At the top of each upright water pipe in a cooling door, one small tube enters the pipe's open end. Close the ring-shaped gap between the two. There are two such places in a door, so 4,000 a year.

Taking the pipe's end face as datum: the pipe's mouth is reamed to 22.8 mm for a depth of 6 mm, which leaves a copper wall of 1.1 mm. Beyond that the bore is 22.6 mm, and the pipe starts to bend at 8.5 mm. The tube is copper, 9.8 mm outside, on the same axis, and ends 7 mm inside the pipe. Both joints are torch-brazed with silver filler.

The water is treated and at 6.9 bar, and the joint must bear three times that. Plain steel, zinc and aluminium are excluded. Nothing may stick out of the pipe's end, because the tube's sheet-metal support is close by.

A plain bush fills the gap. It is copper like both its neighbours, so all three heat and expand alike under the torch. It is turned, drilled and parted off from bar, which suits a small round piece with two close diameters.

The bore is 9.9 mm and the outside 22.7 mm, which leaves 0.05 mm a side at each joint for the filler to creep into. The bush is 6 mm long and sits flush with the pipe's end, so the tube still shows 1 mm beyond it inside. A 0.5 mm chamfer on the inner end leads it into the mouth.

Pressure pushes it outward with at most 0.69 x 408 = 280 N. The outer joint, 22.7 mm across and 5.5 mm long, has 390 mm² of braze, so it carries 0.7 MPa, or about 2 MPa at three times the pressure.

The model, in CadQuery:

```python
"""Reducer."""

import cadquery as cq

FIN_HOLE = 9.8
BRAZE_GAP = 0.1
REDUCER_L = 6
REDUCER_SEAT = 22.8
REDUCER_D, LEG_HOLE = REDUCER_SEAT - BRAZE_GAP, FIN_HOLE + BRAZE_GAP
REDUCER = [(REDUCER_D, 0), (REDUCER_D, REDUCER_L - 0.5), (REDUCER_D - 1, REDUCER_L)]
profile = [(LEG_HOLE, 0), *REDUCER, (LEG_HOLE, REDUCER_L)]

result = (
    cq.Workplane("XZ")
    .polyline([(d / 2, z) for d, z in profile])
    .close()
    .revolve(360, (0, 0, 0), (0, 1, 0))
)
```
